- Sits between a robot's wrist body and the reducer of its last axis, and carries that reducer's input shaft.
- All distances run along the last axis from the wrist's centre.
- Wrist: end face at 38, with a bore of 24 that is 28 deep.
- Reducer: 55 across, mounting face at 45, register of 40 that is 2.5 deep. Eight M3 screws on a circle of 49 run through it into the wrist.
- Shaft: 8 mm in two ball bearings of 8 x 16 x 5, then 10 mm up to the reducer's wave generator.
- A bevel gear on the shaft ends at 21 and carries 38 N at its teeth at the motor's rated torque.
- Joint load: 37 Nm of bending and 16 Nm of twist at most.
- Seen from outside; 40 a year.

Everything here shares one axis: the wrist's bore, the bearings and the reducer's register. That makes it a turned part, with the fits cut in as few settings as possible.

A spigot of 23.96 enters the wrist. A flange 55 across and 7 thick fills the gap from 38 to 45 and matches the reducer's outside. A short register of 39.96, 2 mm high, centres the reducer.

The wave generator is no bearing: the shaft must hold it true, so the cap has a bearing at each end. One goes in from the gear's side, into a seat of 15.99 that is 5 deep. The other goes in from the reducer's side, to the bottom of a seat of the same bore from 40 to 47. Each stops against a shoulder, and between the shoulders the bore is 13.5, which clears the 8 mm shaft by 2.75 all round. The first seat is cut in one setting with the spigot; the second is cut with the register, while soft jaws bored true hold the spigot.

One seat for both at the gear's end would be simpler, but puts their middles only 5 mm apart, at 23.5 and 28.5. The gear's teeth pull at 8.5, so their 38 N would put 38 x 20 / 5 = 152 N on the nearer bearing, and the bearings' play would grow tenfold at the wave generator. With the second bearing's middle at 42.5 they are 19 mm apart: the nearer one carries 38 x 34 / 19 = 68 N, and the play only doubles. The shaft's designer is asked to move its step to 10 mm from 31 to 45, where it meets the second bearing.

The wall round the first bearing is 4 mm; the second lies inside the flange. The eight screws clamp the flange between two flat faces, so the joint's bending reaches it mainly as pressure, and 6061 is strong enough. The visible outside is painted.

The part in CadQuery (millimetres):

```python
"""Flange cap."""

import cadquery as cq

FLANGE, PILOT, PCD, COUNT = 55, 40, 49, 8  # of a CSD-14-2UH
HOUSING = {"688": 16 - 0.01}  # M7 and N7 seats; sealed C3 bearings, set with retaining compound
LEAD = 0.5
PLAY = 0.04
WRIST_NOSE = 38
NOSE_BORE = 24
SEAT6 = 45
BEVEL_BACK = 21
CLEAR = {3: 3.4}

# nose, flange and pilot
part = (
    cq.Workplane("XY", origin=(0, 0, BEVEL_BACK))
    .circle((NOSE_BORE - PLAY) / 2)
    .extrude(WRIST_NOSE - BEVEL_BACK)
    .faces(">Z")
    .workplane()
    .circle(FLANGE / 2)
    .extrude(SEAT6 - WRIST_NOSE)
    .faces(">Z")
    .workplane()
    .circle((PILOT - PLAY) / 2)
    .extrude(2)
)

# a bearing at each end, so that the shaft holds the wave generator true
part = part.faces(">Z").workplane().cboreHole(13.5, HOUSING["688"], 7)
part = part.faces("<Z").workplane().hole(HOUSING["688"], 5)

# leads on the ends, the flange rim and the bearing shoulders
part = part.faces("<Z or >Z").edges().chamfer(LEAD)
part = part.edges(cq.selectors.RadiusNthSelector(-1)).chamfer(LEAD)
part = part.edges(cq.selectors.RadiusNthSelector(0)).chamfer(LEAD)

# flange screws
screws = (
    cq.Workplane("XY", origin=(0, 0, WRIST_NOSE))
    .polarArray(PCD / 2, 0, 360, COUNT)
    .circle(CLEAR[3] / 2)
    .extrude(SEAT6 - WRIST_NOSE)
)

result = part.cut(screws)
```
